- Holds one end of a 1U power strip in a 19 inch rack; supplied loose and fitted by the installer with a screwdriver.
- Datum: the case's front face, its end face and mid-height.
- Case: 444 long, 43.6 high, with M4 threads in its end at 12.7 above and below the middle, depths 21 and 46.4.
- Rack: posts 450 apart, so 3 mm free beside the case. M6 holes 10.55 out from the end face, 15.875 above and below the middle. Panel edge 19.3 out. Height for one unit 44.45.
- The case's face should be level with the front of whatever covers the post.
- Worst load: 145 N toward the aisle when someone yanks the cord, plus 15 N of weight.
- The same piece fits left and right.
- 40,000 a year.

Only 3 mm is free beside the case, so the leg is 2 mm steel and leaves 1 mm to the post. Screw heads have to vanish into it: the four holes are countersunk 1.2 mm deep for 7.5 mm heads.

A simple angle carries the load. The 145 N pull acts 9.55 mm from the rack screws to the middle of the leg. Over the full 43.6 mm height the fold sees 145 x 9.55 / 29.1 = 48 MPa, well within mild steel.

The ear reaches 19.3 mm out and has two slots of 9 x 6.6 mm, which let M6 screws find their holes in a rack that is slightly off. The leg runs 55 mm back, enough to hold the rear pair of screws. Everything is symmetrical about mid-height, so turning the piece over makes the other hand.

It is cut and folded in a progressive die, with the free corners rounded to 2 mm for the installer's hands, and powder coated.

The model, in CadQuery:

```python
"""Rack bracket."""

from math import radians, tan
import cadquery as cq

LENGTH = 444
HEIGHT = 43.6
RACK_HOLE_PITCH = 25.4
RACK_HOLE_DEPTH = 21
RACK_HOLES = [(y * RACK_HOLE_PITCH / 2, RACK_HOLE_DEPTH + k * RACK_HOLE_PITCH) for y in (-1, 1) for k in (0, 1)]
BRACKET_SCREW = (4, 0.7, 7.5, 90, 1.6, 8)
RACK_W, RACK_HOLES_W, RACK_HOLES_H, RACK_SLOT_L, RACK_SLOT_W = 482.6, 465.1, 31.75, 9, 6.6
BRACKET_T, BRACKET_BEND_R, BRACKET_L, BRACKET_R, BRACKET_SINK = 2, 1.2, 55, 2, 1.2
EAR = (RACK_W - LENGTH) / 2
BRACKET_SECTION = [
    (0, 0),
    (EAR, 0),
    (EAR, -BRACKET_T),
    (BRACKET_T, -BRACKET_T),
    (BRACKET_T, -BRACKET_L),
    (0, -BRACKET_L),
]


def sink_hole(screw, depth):
    """The hole under a countersink of that depth."""
    return screw[2] - 2 * depth * tan(radians(screw[3] / 2))


bracket = (
    cq.Workplane("XZ")
    .polyline(BRACKET_SECTION)
    .close()
    .extrude(HEIGHT / 2, both=True)
    # the bend, inside and outside
    .edges("|Y")
    .edges(cq.selectors.NearestToPointSelector((BRACKET_T, 0, -BRACKET_T)))
    .fillet(BRACKET_BEND_R)
    .edges("|Y and <X and >Z")
    .fillet(BRACKET_BEND_R + BRACKET_T)
    # the free corners of both legs
    .edges("(|X and <Z) or (|Z and >X)")
    .fillet(BRACKET_R)
)

# slots for the rack
bracket = (
    bracket.copyWorkplane(cq.Workplane("XY"))
    .pushPoints([((RACK_HOLES_W - LENGTH) / 2, y * RACK_HOLES_H / 2) for y in (-1, 1)])
    .slot2D(RACK_SLOT_L, RACK_SLOT_W)
    .cutBlind(-BRACKET_T)
)

# countersunk holes, sunk from the inner side
bracket = (
    bracket.copyWorkplane(cq.Workplane("YZ", origin=(BRACKET_T, 0, 0)))
    .pushPoints([(y, -depth) for y, depth in RACK_HOLES])
    .cskHole(sink_hole(BRACKET_SCREW, BRACKET_SINK), BRACKET_SCREW[2], BRACKET_SCREW[3])
)

result = bracket
```
